To change a battery, a technician pulls a sheet-metal housing off the end of a ceiling robot, and needs something to hold it by. The piece sits on the housing's flat end face, on two M4 threads 70 mm apart and 57.5 mm above the robot's belly. Below it, a round sensor head reaches up to 45 mm. Above, the robot's cover leaves a notch 100 mm wide whose roof is at 67 mm; the unscrewed housing drops 18 mm before it is pulled. The piece may stand at most 12 mm off the face. Expect a pull of about 100 N by a gloved hand, in dust and damp; the yearly need is 200.

A solid bar, 90 x 15 x 10 mm, fits the notch with 5 mm at each end. It spans heights of 50 to 65 mm, so it clears the sensor by 5 mm and the notch's roof by 2.

It is milled from 6061-T6 plate in two set-ups and powder coated. The two M4 heads sink into counterbores 8 mm wide and 4.5 deep, so nothing catches a glove, and 5.5 mm of metal stays under each head. At 100 N each screw takes only about 50 N.

The upright corners have a 2 mm radius, but for the last 3.4 mm before the face, where they are only deburred, and the front edges a 1 mm chamfer. The bar lies flat on the face, so it is pinched by its long edges, the upper of which comes free as the housing drops. A finger gap behind it would hold better, but 12 mm of depth leaves no room for one.

With long edges square to the face, the bar would slip from the hand before the pull reaches 100 N. A damp, dusty glove has a friction of about 0.3, so 100 N would take a pinch of 100 / (2 x 0.3) = 167 N, and a strong hand gives about 100. So behind a front lip 2 mm thick the long edges slope inward, from 15 mm apart to 8 mm at the housing's face. That slope of 24 degrees, or 0.44, brings the pinch down to 50 x (1 - 0.3 x 0.44) / (0.3 + 0.44) = 59 N, and leaves 1.7 mm of metal beside the screw holes. The second set-up mills it from the back.

The part in build123d (millimetres):

```python
"""Grip bar, drawn lying on its back: z = 0 is the housing's face, y points up on the robot, and the origin is the bar's middle, 57.5 mm above the belly."""

import math
from functools import cache
from build123d import *

CLEAR = {3: 3.4, 4: 4.5, 5: 5.5, 6: 6.6, 8: 9, 10: 11}
COUNTERBORE = {4: 8, 5: 9.5}
GRIP = (90, 15, 10)
GRIP_PITCH = 70
GRIP_EDGE = 1
GRIP_FOOT, GRIP_LIP = 8, 2  # width at the housing's face; thickness of the front lip that the fingers pull on
CUT = Mode.SUBTRACT
UP = (Align.CENTER, Align.CENTER, Align.MIN)


def top(z):
    return Plane.XY.offset(z)


def ring(pcd, count, start=0):
    return [(pcd / 2 * math.cos(a), pcd / 2 * math.sin(a)) for k in range(count) for a in [math.radians(start + 360 * k / count)]]


def rod(plane, points, d, length, mode=Mode.ADD):
    """Round bosses that stand on a plane."""
    with Locations(plane), Locations(*points):
        Cylinder(d / 2, length, align=UP, mode=mode)


def holes(plane, points, d, depth):
    rod(plane.offset(-depth), points, d, depth, CUT)


def counterbored(plane, points, d, depth):
    holes(plane, points, CLEAR[d], depth)
    holes(plane, points, COUNTERBORE[d], d + 0.5)


@cache
def make_grip_bar():
    length, width, height = GRIP
    with BuildPart() as bar:
        with BuildSketch():
            RectangleRounded(length, width, 2)
        extrude(amount=height)
        chamfer(bar.faces().sort_by(Axis.Z)[-1].edges(), GRIP_EDGE)
        with BuildSketch(Plane.YZ):  # behind the lip the long edges slope inward; the cutters run on past the sides
            for s in (1, -1):
                out = s * (width - GRIP_FOOT / 2)
                Polygon((s * GRIP_FOOT / 2, 0), (out, 2 * (height - GRIP_LIP)), (out, 0), align=None)
        extrude(amount=length, both=True, mode=CUT)
        counterbored(top(height), ring(GRIP_PITCH, 2), 4, height)
    return bar.part


result = make_grip_bar()
```
